Design the top of a welded plinth on which a robot arm is bolted. Measured from the plinth's centre, the robot has four round feet, 156 mm across, at (±262, ±262). Eight M20 screws come down at (±298, ±238) and (±238, ±298), and reach 23 mm below the feet. Two 16 mm dowels locate the robot at (262, 262) and (-262, -262). All four feet must rest in one plane after welding. Underneath stand 8 mm walls, 988 x 858 mm over the outside. The robot weighs 13 kN with its load and tips the plinth with up to 25 kN m. We make 300 a year.

Welding will pull any plate out of flat, so the surfaces that matter are made afterwards. The blank is flame-cut from 25 mm S235, 1,000 x 870 mm, which overhangs the walls by 6 mm for the weld.

Once the plinth is welded, four seats of 170 mm are milled 2 mm deep in one plane. The M20 threads and the dowel holes follow. The 23 mm left under each seat is the full reach of the screws.

Tipping square to the walls puts 25 / (2 × 0.524) = 24 kN on a foot, and weight adds 3 kN. Tipped lengthwise, two such feet, each 159 mm from a long wall, bend the 350 mm strip beside the central 300 mm opening. With 23 mm of thickness that is about 140 MPa against a yield of 225. Tipped sideways, the strip is 285 mm wide and the end walls are 224 mm away. Alone it would reach about 240 MPa, so it relies on the long wall welded under it.

Tipped toward a corner, a single foot takes the most: 25 / 0.741 = 34 kN, or 37 kN with the weight. It stands 159 mm from one long wall and 683 mm from the other, and bends the 350 mm strip to about 155 MPa, still under the yield.

The outer edges have a 1 mm chamfer, because flame cutting leaves them sharp. Four 8.5 mm holes take the fixture's screws.

CAD program (build123d, mm):

```python
"""Plinth top."""

import math
from collections import namedtuple
from build123d import *

LEAD_IN = 1
PITCH = {3: 0.5, 4: 0.7, 5: 0.8, 6: 1.0, 8: 1.25, 10: 1.5, 12: 1.75, 16: 2.0, 20: 2.5}
CLEAR = {3: 3.4, 4: 4.5, 5: 5.5, 6: 6.6, 8: 9, 10: 11, 12: 13.5, 16: 17.5, 20: 22}
Dowel = namedtuple("Dowel", "d length")  # ISO 2338
PLINTH_LENGTH = 1000
PLINTH_WIDTH = 870
PLINTH_TOP = 25
PLINTH_SEAT_D, PLINTH_SEAT, BASE_DOWEL = 170, 2, Dowel(16, 36)
PLINTH_CHAMFER = 1  # on the flame-cut edges of the top
BASE_UNDERSIDE = 4
BASE_PLATE = 30
FOOT_AT = 262
ANCHOR_FAR = 298
ANCHOR_NEAR = 238
Seat = namedtuple("Seat", "name floor d depth inner fit", defaults=(0, False))
Holes = namedtuple("Holes", "name face points d depth kind run", defaults=("through", 0))  # run: how deep a tapped hole's core runs on as a passage


def facing(way, x=0, y=0, z=0, spin=0):
    """The plane at (x, y, z) that looks along "+X" ... "-Z", turned by spin about its normal."""
    normal = Vector(*(int(way[0] + "1") * (axis == way[1]) for axis in "XYZ"))
    along = Vector(0, 1, 0) if way[1] == "X" else Vector(1, 0, 0)
    return Plane((x, y, z), along.rotate(Axis((0, 0, 0), normal), spin), normal)


def moved(plane, x=0, y=0, z=0, spin=0):
    return Plane(plane.location * Pos(x, y, z) * Rot(0, 0, spin))


def corners(length, width, x=0, y=0):
    return [(x + a * length / 2, y + b * width / 2) for a, b in ((1, 1), (-1, 1), (-1, -1), (1, -1))]


def rounded(points):
    """A polygon; a third number on a corner is its radius."""
    edges, turns = [], []
    for before, here, after in zip(points[-1:] + points, points, points[1:] + points[:1]):
        corner = Vector(*here[:2])
        come, go = (corner - Vector(*before[:2])).normalized(), (Vector(*after[:2]) - corner).normalized()
        back = here[2] * math.tan(math.radians(come.get_angle(go)) / 2) if len(here) > 2 else 0
        turns.append((corner - come * back, come, corner + go * back))
    for (start, come, end), (onward, _, _) in zip(turns, turns[1:] + turns[:1]):
        if (end - start).length > 1e-6:
            edges.append(Edge.make_tangent_arc(start, come, end))
        if (onward - end).length > 1e-6:
            edges.append(Edge.make_line(end, onward))
    return upward(Face(Wire(edges)))


def upward(face):
    return face if face.normal_at().Z > 0 else -face


def oblong(length, width, radius, x=0, y=0):
    return rounded([(*corner, radius) for corner in corners(length, width, x, y)])


def prism(sketch, at, height):
    return Solid.extrude(at * sketch, at.z_dir * height)


def turned(profile, at=Plane.XY):
    """The points (radius, height), revolved about the plane's normal."""
    return Solid.revolve(at.location * (Plane.XZ * rounded(profile)), 360, Axis(at.origin, at.z_dir))


def spots(holes):
    return [moved(holes.face, x, y) for x, y in holes.points]


def drill_depth(holes):
    return holes.run or holes.depth + {"tap": 3 * PITCH.get(holes.d, 0), "ream": 2}.get(holes.kind, 0)


def reaming_stock(d):
    return 0.2 if d <= 13 else 0.5


def cut_holes(groups):
    """Kinds: through, counterbore; tap, ream and ream in jig, which are blind; tap through and ream through."""
    for holes in groups:
        radius, over = holes.d / 2, 0 if holes.kind == "counterbore" else 0.5
        profile = [(0, over), (radius, over), (radius, -holes.depth), (0, -holes.depth)]
        if holes.kind in ("tap", "ream"):
            core = radius - (PITCH[holes.d] if holes.kind == "tap" else reaming_stock(holes.d)) / 2
            profile[3:] = [(core, -holes.depth), (core, -drill_depth(holes)), (0, -drill_depth(holes) - core * (0.6 if holes.run else 0.36))]
        add([turned(profile, at) for at in spots(holes)], mode=Mode.SUBTRACT)


def cut_seats(seats):
    """Machined faces and bores. Where a seat fits, fit is the height of its mouth, which takes a lead-in."""
    for seat in seats:
        radius, inner = seat.d / 2, seat.inner / 2
        wall = [(radius, seat.depth)]
        if seat.fit:
            wall = [(radius, seat.fit - LEAD_IN), (radius + LEAD_IN, seat.fit), (radius + LEAD_IN, max(seat.depth, seat.fit + 0.5))]
        add(turned([(inner, 0), (radius, 0), *wall, (inner, wall[-1][1])], seat.floor), mode=Mode.SUBTRACT)


def cut_pockets(pockets):
    for pocket in pockets:
        add(prism(oblong(pocket.length, pocket.width, pocket.radius), pocket.floor, pocket.depth), mode=Mode.SUBTRACT)


ANCHORS = [(a * x, b * y) for a, b in corners(2, 2) for x, y in ((ANCHOR_FAR, ANCHOR_NEAR), (ANCHOR_NEAR, ANCHOR_FAR))]
FEET = corners(2 * FOOT_AT, 2 * FOOT_AT)
BASE_FIXTURE = Holes("holes for the fixture", facing("+Z", z=BASE_PLATE), corners(300, 560), 8.5, BASE_PLATE - BASE_UNDERSIDE)
Plate = namedtuple("Plate", "outline thick openings holes pockets", defaults=((), (), ()))


def disc(d, x=0, y=0):
    return Face(Wire.make_circle(d / 2, Plane((x, y, 0))))


def tapped(name, thick, points, size):
    return Holes(name, Plane.XY.offset(thick), points, size, thick, "tap through")


def make_plate(plate):
    with BuildPart() as piece:
        with BuildSketch():
            add(plate.outline)
            if plate.openings:
                add(list(plate.openings), mode=Mode.SUBTRACT)
        extrude(amount=plate.thick)
        cut_pockets(plate.pockets)
        cut_holes([holes for holes in plate.holes if holes.kind != "countersink"])
        for holes in plate.holes:
            if holes.kind == "countersink":
                with Locations(*spots(holes)):
                    CounterSinkHole(CLEAR[holes.d] / 2, 1.12 * holes.d, counter_sink_angle=90)
    return piece.part


PLINTH_FACE = Plane.XY.offset(PLINTH_TOP - PLINTH_SEAT)
PLINTH_SEATS = [Seat("seat of a foot", moved(PLINTH_FACE, x, y), PLINTH_SEAT_D, PLINTH_SEAT) for x, y in FEET]
PLINTH_DOWELS = Holes("dowels", PLINTH_FACE, FEET[::2], BASE_DOWEL.d, PLINTH_FACE.origin.Z, "ream through")
PLINTH_FIXTURE = BASE_FIXTURE._replace(face=Plane.XY.offset(PLINTH_TOP), depth=PLINTH_TOP)
PLINTH_TOP_PLATE = Plate(oblong(PLINTH_LENGTH, PLINTH_WIDTH, 5), PLINTH_TOP, [disc(300)], [tapped("base screws", PLINTH_FACE.origin.Z, ANCHORS, 20), PLINTH_DOWELS])

with BuildPart() as top:
    add(make_plate(PLINTH_TOP_PLATE))
    faces = top.faces().sort_by(Axis.Z)
    chamfer([*faces[0].outer_wire().edges(), *faces[-1].outer_wire().edges()], PLINTH_CHAMFER)
    cut_seats(PLINTH_SEATS)
    cut_holes([PLINTH_FIXTURE])

result = top.part
```
